- Lower shell of a deck-running robot: it keeps lint and fingers off wheels and wiring. 1,500 a year.
- Datum: deck level at the robot's centre; x rearward.
- Held by four M4 screws into frame ears at x ±60, y ±172, 24 mm up; the ears lean out 7°.
- The upper shell's edge is 97 mm up at x 0 and climbs 0.065 mm per mm rearward. The skirt tucks 2 mm into it, and at that depth it measures 459.9 x 377.9 mm inside. Staff lever that shell off from outside.
- Hubs reach y ±162 at 60 mm height.
- Two push buttons with 20 mm bezels sit behind the wall near (-191, ±112), 46 mm up, facing forward and 30° outward.
- Dock pins enter at the rear, 87 mm up, 32 mm apart.
- At least 5 mm free above the deck. It must come off downward.

A closed, curved shell at 1,500 a year repays a mould, and ABS takes knocks well. The wall is 3 mm.

The sides lean out by 7°, parallel to the ears. That gives the mould its draft and lets the skirt drop off the frame. The lower edge is 9 mm above the deck. The upper edge measures 459 x 377 mm, so it sits in the upper shell with 0.45 mm all round.

A window of 66 x 22 mm admits the dock pins and is formed by one slide. The two 24 mm button holes and four 4.5 mm screw holes also lie across the mould's opening. They are drilled in a jig, which saves further slides.

Four notches, 12 mm wide, reach 7 mm below the seam and take a lever. They open upward, so they mould freely. Each side steps out by 2.5 mm above a rising crease.

The model, in CadQuery:

```python
"""Skirt."""

import math
import cadquery as cq

WALL = 3
STRAIGHT = 70  # half length of the flat sides
CLIMB = 0.065  # the seam rises toward the rear
SEAM_Z, LAP = 97, 2
SKIRT_Z = 9
SKIRT_HALF, SKIRT_LEAN = 173, 7
LEAN = math.tan(math.radians(SKIRT_LEAN))
SKIRT_WALL = [(197, 199, SKIRT_HALF, SKIRT_Z, 0, 2.45), (226, 212, SKIRT_HALF + 76 * LEAN, SKIRT_Z + 76, 0.04, 2.45)]
SKIRT_FLARE = [(229.4, 229.4, 188.4, SEAM_Z, CLIMB, 2.4), (229.5, 229.5, 188.5, SEAM_Z + LAP, CLIMB, 2.4)]
SKIRT_WALL_IN = [(193.4, 195.8, SKIRT_HALF - WALL - LEAN, SKIRT_Z - 1, 0, 2.45), (222.9, 209, SKIRT_HALF - WALL + 77 * LEAN, SKIRT_Z + 77, 0.04, 2.45)]
SKIRT_FLARE_IN = [(226.3, 226, 185.3, SEAM_Z + 1, CLIMB, 2.4), (226.8, 226.8, 185.8, SEAM_Z + LAP + 1, CLIMB, 2.4)]
CREASE = [(-130, -8), (-100, 23), (-75, 40), (-45, 53), (-15, 65), (20, 76), (50, 83), (80, 89), (120, 95), (160, 100)]  # x, height
CHEEK_STEP, CHEEK_FLANK, CHEEK_SHORT, CHEEK_RISE = 2.5, 10, (5, 18), 10
EAR_X, EAR_Z = 60, 24  # screws low in the skirt's sides
PRY_W, PRY_DEPTH = 12, 7
EYE_AT, EYE_TURN, EYE_D, EYE_DEPTH = (-191, 112, 46), 30, 24, 15  # round holes in the front corners
PORT_W, PORT_H, PORT_Z = 66, 22, 87  # charging window in the rear
CLEAR = {3: 3.4, 4: 4.5, 5: 5.5, 8: 9}
CHARGE_X = 196


def polar(radius, angle, centre=(0, 0)):
    return centre[0] + radius * math.cos(math.radians(angle)), centre[1] + radius * math.sin(math.radians(angle))


def corners(x, y):
    return [(a * x, b * y) for a in (-1, 1) for b in (-1, 1)]


def outline(front, rear, half, z, climb, full, straight=STRAIGHT, lean=0.0):
    """A row as a wire: two bowed ends between two straight sides. With lean, the sides stay in one leaning plane."""
    edges = []
    for way, tip in ((-1, front), (1, rear)):
        points = []
        for k in range(17):
            across, along = math.sin(math.pi * (k / 16 - 0.5)), abs(math.cos(math.pi * (k / 16 - 0.5)))
            reach = (along ** full + abs(across) ** full) ** (-1 / full)
            x = way * (straight + (tip - straight) * reach * along)
            points.append(cq.Vector(x, way * (half + lean * climb * x) * reach * across, z + climb * x))
        ways = [cq.Vector(way, -lean * climb, way * climb), cq.Vector(-way, -lean * climb, -way * climb)]
        edges.append(cq.Edge.makeSpline(points, tangents=[w * (0.1 * (tip - straight) * 2) for w in ways], parameters=list(range(17)), scale=False))
        edges.append(cq.Edge.makeLine(points[-1], cq.Vector(-way * straight, way * (half - lean * climb * way * straight), z - way * climb * straight)))
    return cq.Wire.assembleEdges(edges)


def on_wall(wall, x, z, proud):
    """A point of the skirt's wall on the +y side, moved outward by proud."""
    (*low, half, foot, _, full), (*high, _, top, climb, _) = wall
    tip = low[x > 0] + (high[x > 0] - low[x > 0]) * (z - foot) / (top + climb * x - foot)
    return cq.Vector(x, (half + (z - foot) * LEAN) * (1 - (max(abs(x) - STRAIGHT, 0) / (tip - STRAIGHT)) ** full) ** (1 / full) + proud, z)


def cheeks(wall):
    """A wider and shorter wall, cut back below the crease; its ends run out in the corners and its top in the flare."""
    low, high = [(front - CHEEK_SHORT[0], rear - CHEEK_SHORT[1], half + CHEEK_STEP, *rest) for front, rear, half, *rest in wall]
    top = [a + (b - a) * (1 + CHEEK_RISE / (high[3] - low[3])) for a, b in zip(low, high)]
    section = lambda x, z: [on_wall(wall, x, z - CHEEK_FLANK, -CHEEK_STEP / 2), on_wall(wall, x, z + 2 * CHEEK_FLANK, 2.5 * CHEEK_STEP), cq.Vector(x, 220, -40), on_wall(wall, x, -40, -20)]
    below = cq.Solid.makeLoft([cq.Wire.makePolygon(section(x, z), close=True) for x, z in CREASE])
    return cq.Solid.makeLoft([outline(*row, lean=LEAN) for row in (low, top)], True).cut(below, below.mirror("XZ"))


def skirt_body(inside=False):
    wall, flare = (SKIRT_WALL_IN, SKIRT_FLARE_IN) if inside else (SKIRT_WALL, SKIRT_FLARE)
    rows = [outline(*row, lean=LEAN) for row in wall] + [outline(*row) for row in flare]
    return cq.Workplane(obj=cq.Solid.makeLoft(rows, True)).union(cq.Workplane(obj=cheeks(wall)))


SKIRT_SCREWS = [cq.Plane(origin=(x, side * (SKIRT_HALF + (EAR_Z - SKIRT_Z) * LEAN), EAR_Z), xDir=(1, 0, 0), normal=(0, side, -LEAN)) for x, side in corners(EAR_X, 1)]
EYES = [cq.Plane(origin=(EYE_AT[0], side * EYE_AT[1], EYE_AT[2]), xDir=(0, 0, 1), normal=(*polar(1, 180 - side * EYE_TURN), 0)) for side in (-1, 1)]


def charging_window():
    window = cq.Sketch().rect(PORT_W, PORT_H).vertices().fillet(5)
    return cq.Workplane("YZ", origin=(CHARGE_X, 0, PORT_Z)).placeSketch(window).extrude(100, taper=-1)


def pry_slot(x):
    floor = SEAM_Z + CLIMB * x - PRY_DEPTH
    points = [(x - PRY_W / 2, floor), (x + PRY_W / 2, floor), (x + PRY_W / 2 + 1, floor + 15), (x - PRY_W / 2 - 1, floor + 15)]
    return cq.Workplane("XZ").polyline(points).close().extrude(200, both=True)


part = skirt_body().cut(skirt_body(True)).cut(charging_window())
for x in (-EAR_X, EAR_X):
    part = part.cut(pry_slot(x))
for plane in EYES:
    part = part.cut(cq.Workplane(plane).circle(EYE_D / 2).extrude(EYE_DEPTH, both=True))
for plane in SKIRT_SCREWS:
    part = part.cut(cq.Workplane(plane).circle(CLEAR[4] / 2).extrude(2 * WALL, both=True))

result = part
```
